A toy robot's torso has a shallow recess at its left hip, and this contrasting trim piece fills the part beside the raised middle band. It carries no load but must stay on in a 900 mm drop.

Datum: neck axis and floor; x to the robot's left, y to its back, z up, in mm.
- The torso's outer line is a barrel. At x = 23, 31 and 37 its front is at y = -41.1, -39.3 and -36.5 and its bottom at z = 10, 11 and 12.4. Sections below z = 45 are superellipses of exponent 3.2.
- The recess lies 2 below that line beside the band and about 3 below it at its outer edge, near x = 37, in a 2 mm wall.
- Its borders: the band at x = 24.5 for z = 41 on the front, moving inward 0.08 per mm downward and outward 0.02 per mm toward the back; a ledge at z = 41; the floor part at y = -20; the track pod at x = 41.
- Two holes, 3.08 diameter, run fore and aft at (x, z) = (31, 36.5) and (32, 27).

Yearly need: 100,000.

The cover is a curved strip that fills the recess, moulded in ABS so that it can be solvent-cemented into an ABS torso and have its own colour.

Its face lies 0.2 mm below the barrel's line and its back 0.15 mm above the recess beside the band. That leaves about 1.6 mm of thickness over most of the strip, and room for cement. Toward the pod the recess falls away faster: the gap is about 0.3 mm at x = 31 and 1 mm at the outer edge, so the cement holds only on the half beside the band. That is about 6 x 40 = 240 mm²; the cover weighs about 1 g, and a shock of 1000 g would pull on it with 10 N, or 0.04 MPa, which is little for cemented ABS. It is 13.1 mm wide beside the band, which keeps it about 3 mm away from the pod. From under the ledge it wraps down beneath the belly and stops 0.4 mm ahead of the floor part.

Two pegs, 2.8 mm at the tip, enter the 3.08 mm holes. Both point straight back, so the piece pushes on from the front and comes out of its mould the same way. Two pegs also fix its angle while the cement sets. A raised bead in the shape of an upturned U is decoration.

The part in CadQuery (millimetres):

```python
"""Left hip cover."""

import math
import cadquery as cq

DRAFT = 1
PEG_D = 3
TORSO_TOP = 92
TORSO_BOTTOM = 8.5
TORSO_DEPTH = 42.6
TORSO_MID_Z = 45
TORSO_FULL = (2.4, 3.2)
TORSO_X, SIDE_LEAN = 41.3, 0.026
CHEEK_ROWS = [(0, 0.7, 0.5, 0.8), (12, 0.8, 0.55, 0.9), (23, 1.5, 0.8, 1.5), (31, 3.3, 1.6, 2.5), (37, 6.1, 3.6, 3.9), (TORSO_X, 9.2, 6.5, 6.2)]  # x; how far in at front, top, bottom
BAND_X, BAND_SPREAD, BAND_BEVEL = 22, 0.08, (2.4, 3)
HIP_Z, HIP_SUNK, HIP_W, HIP_SLANT, HIP_BACK, HIP_RIBS, HIP_PEGS = 41, 2, 13.1, 0.06, -20.4, (1.6, 6), [(31, -33.5, 36.5), (32, -30.5, 27)]
FLOOR_FRONT = -20
LEFT = 1
RIGHT = -1


def sin(angle):
    return math.sin(math.radians(angle))


def cos(angle):
    return math.cos(math.radians(angle))


def tan(angle):
    return math.tan(math.radians(angle))


def rod(d, start, way, length, draft=DRAFT):
    """A round bar of diameter d at its start, which widens along its way by the draft."""
    return cq.Workplane(obj=cq.Solid.makeCone(d / 2, d / 2 + length * tan(draft), length, cq.Vector(*start), cq.Vector(*way)))


def fullness(angle, power):
    """A point of the unit superellipse."""
    reach = (abs(cos(angle)) ** power + abs(sin(angle)) ** power) ** (-1 / power)
    return reach * cos(angle), reach * abs(sin(angle))


def torso_ring(place, front, top, bottom):
    """A section of the barrel's front half, so far inside its skin at front, top and bottom; place(depth) gives its x."""
    depth = TORSO_DEPTH - front

    def point(angle):
        up, out = fullness(angle, TORSO_FULL[angle > 90])
        half = TORSO_TOP - top - TORSO_MID_Z if angle <= 90 else TORSO_MID_Z - TORSO_BOTTOM - bottom
        y, z = (depth + 1) * out - 1, TORSO_MID_Z + (half - 0.025 * depth * out) * up
        return cq.Vector(place(y), -y, z)

    points = [point(k * 180 / 16) for k in range(17)]
    ways = [
        (point(0.01) - point(0)).normalized() * (points[1] - points[0]).Length,
        (point(180) - point(179.99)).normalized() * (points[-1] - points[-2]).Length,
    ]
    skin = cq.Edge.makeSpline(points, tangents=ways, parameters=list(range(17)), scale=False)
    return cq.Wire.assembleEdges([skin, cq.Edge.makeLine(points[-1], points[0])])


def band_edge(depth, z):
    return BAND_X + BAND_SPREAD * (z - HIP_Z) + 0.02 * (TORSO_DEPTH - depth)


def cheeks(inset):
    """The front half of the barrel that shows on both sides of the band."""
    rings = []
    for hand, (x, *sunk) in [(RIGHT, row) for row in CHEEK_ROWS[:0:-1]] + [(LEFT, row) for row in CHEEK_ROWS]:
        share = (x / TORSO_X) ** 5
        rings.append(torso_ring(lambda y: hand * (x - (inset + SIDE_LEAN * y) * share), *[s + inset * (1 - 0.42 * share) for s in sunk]))
    return cq.Workplane(obj=cq.Solid.makeLoft(rings))


def hip_strip(x0, x1, top, slant=BAND_SPREAD, draft=0.6):
    """A strip of the figure's own left hip, between two offsets from the band."""
    edge = band_edge(-FLOOR_FRONT, HIP_Z) + BAND_BEVEL[0] + 0.1
    low = 5
    depth = 25
    corners = [
        (edge + x0 + BAND_SPREAD * (top - HIP_Z), top),
        (edge + x0 + BAND_SPREAD * (low - HIP_Z), low),
        (edge + x1 + slant * (low - HIP_Z), low),
        (edge + x1 + slant * (top - HIP_Z), top),
    ]
    near = cq.Workplane("XZ", origin=(0, HIP_BACK, 0)).polyline(corners).close().val()
    far = near.offset2D(-depth * tan(draft), "intersection")[0].translate(cq.Vector(0, -depth, 0))
    return cq.Workplane(obj=cq.Solid.makeLoft([near, far], True))


first, second = HIP_RIBS
beads = hip_strip(first - 0.7, second + 0.7, HIP_Z - 3.1).cut(
    hip_strip(first + 0.75, second - 0.75, HIP_Z - 4.7, draft=-0.6)
)
cover = (
    hip_strip(0, HIP_W, HIP_Z - 0.4, HIP_SLANT)
    .intersect(cheeks(0.2))
    .union(beads.intersect(cheeks(-0.6)))
    .cut(cheeks(HIP_SUNK - 0.15))
)
for spot in HIP_PEGS:
    cover = cover.union(rod(PEG_D - 0.2, spot, (0, -1, 0), 8).intersect(cheeks(1)))

result = cover
```
